This is the floor of the hub of a six-arm spraying drone; we need 300 a year. The datum is its centre, with x along one arm and the arms every 60°.

For each arm, at radius r and sideways s:
- a socket block, 52 mm wide, ending at r 184, with M4 threads at r 150 and 178, s ±20.5
- an inner clamp at r 108, with M5 bolts at s ±20.5, a 4 mm pin at s 0 and an M3 thread at s −12

Elsewhere:
- posts with spigots 7.3 mm across and 1.7 mm long at (±135, ±118), clamped from below
- M3 board standoffs at (±36, ±21)
- M3 hose-tee bolts at (0, −71) and (±54, −49)
- an M4 mast screw at (124, 130)
- leads in grommets for 16 mm holes, at r 125 and 30°, 90° and 150°

A gust pulls each socket outward with 2.7 kN. Spray and rinse water get in and must run out.

The load lies in the plane of the plate, so flat sheet suits it. I use 2 mm 6061, laser-cut and anodised against the spray. Four screws share 2.7 kN, 675 N each; on 4 × 2 mm of sheet that is 84 MPa of bearing pressure, well within the alloy.

The outline has twelve sides, 372 mm across flats. A flat thus faces every arm, 2 mm beyond its socket, and there is still at least 6 mm of metal from the post and mast holes to the edge. The corners are rounded to 20 mm.

The post holes are 7.5 mm. The 1.7 mm spigots end inside the 2 mm sheet, so the clamping force goes through the plate and not through the spigots. The pin holes are 4.2 mm, and the screw holes have normal clearance.

Three 16 mm windows take the grommets. I repeat them at the other three angles as drains.

The model, in FreeCAD:

```python
"""Lower plate."""

import math

import FreeCAD as App
import Part
from FreeCAD import Vector

ARMS = range(6)
ARM_STEP = 60
CLEAR = {3: 3.4, 4: 4.5, 5: 5.5}
HUB_FLATS = 372
HUB_CORNER = 20
PLATE_T = 2
WINDOW_D = 16
WINDOW_R = 125
POST_HOLE = 7.5
CLAMP_PIN_HOLE = 4.2  # a clamp half stands in its plate by its pin
SOCKET_R = 184  # the outer face of an arm socket
SOCKET_SCREWS_X = (-6, -34)
BOLT_Y = 20.5
CLAMP_R = 108
CLAMP_SCREW_Y = 12
LEG_X, LEG_Y = 135, 118
HOSE_TEE_LUG = 11
HOSE_TEE_X, HOSE_TEE_Y = 54, -60
STANDOFFS = [(x, y) for x in (-36, 36) for y in (-21, 21)]
MAST_AT = (124, 130)


def on_arm(k, r=0, across=0):
    place = App.Rotation(Vector(0, 0, 1), ARM_STEP * k).multVec(Vector(r, across, 0))
    return place.x, place.y


SOCKET_SCREWS = [on_arm(k, SOCKET_R + x, y) for k in ARMS for x in SOCKET_SCREWS_X for y in (-BOLT_Y, BOLT_Y)]
CLAMP_BOLTS = [on_arm(k, CLAMP_R, y) for k in ARMS for y in (-BOLT_Y, BOLT_Y)]
CLAMP_SCREWS = [on_arm(k, CLAMP_R, -CLAMP_SCREW_Y) for k in ARMS]
LEGS = [(x, y) for y in (-LEG_Y, LEG_Y) for x in (-LEG_X, LEG_X)]
HOSE_TEE_SCREWS = [(0, HOSE_TEE_Y - HOSE_TEE_LUG), *[(x, HOSE_TEE_Y + HOSE_TEE_LUG) for x in (-HOSE_TEE_X, HOSE_TEE_X)]]


def hub_blank():
    corner_r = HUB_FLATS / 2 / math.cos(math.radians(15))
    angles = [math.radians(15 + 30 * i) for i in range(12)]
    corners = [Vector(corner_r * math.cos(a), corner_r * math.sin(a), 0) for a in angles]
    outline = Part.Face(Part.makePolygon(corners + corners[:1]))
    blank = outline.extrude(Vector(0, 0, PLATE_T))
    upright = [e for e in blank.Edges if e.BoundBox.ZLength > PLATE_T / 2]
    return blank.makeFillet(HUB_CORNER, upright)


def holes(diameter, places):
    return [Part.makeCylinder(diameter / 2, PLATE_T, Vector(x, y, 0)) for x, y in places]


plate = hub_blank().cut(
    holes(CLEAR[4], SOCKET_SCREWS)
    + holes(CLEAR[5], CLAMP_BOLTS)
    + holes(CLAMP_PIN_HOLE, [on_arm(k, CLAMP_R) for k in ARMS])
    + holes(WINDOW_D, [on_arm(k + 0.5, WINDOW_R) for k in ARMS])
    + holes(POST_HOLE, LEGS)
    + holes(CLEAR[3], STANDOFFS + HOSE_TEE_SCREWS + CLAMP_SCREWS)
    + holes(CLEAR[4], [MAST_AT])
)

result = plate
Part.show(result)
```
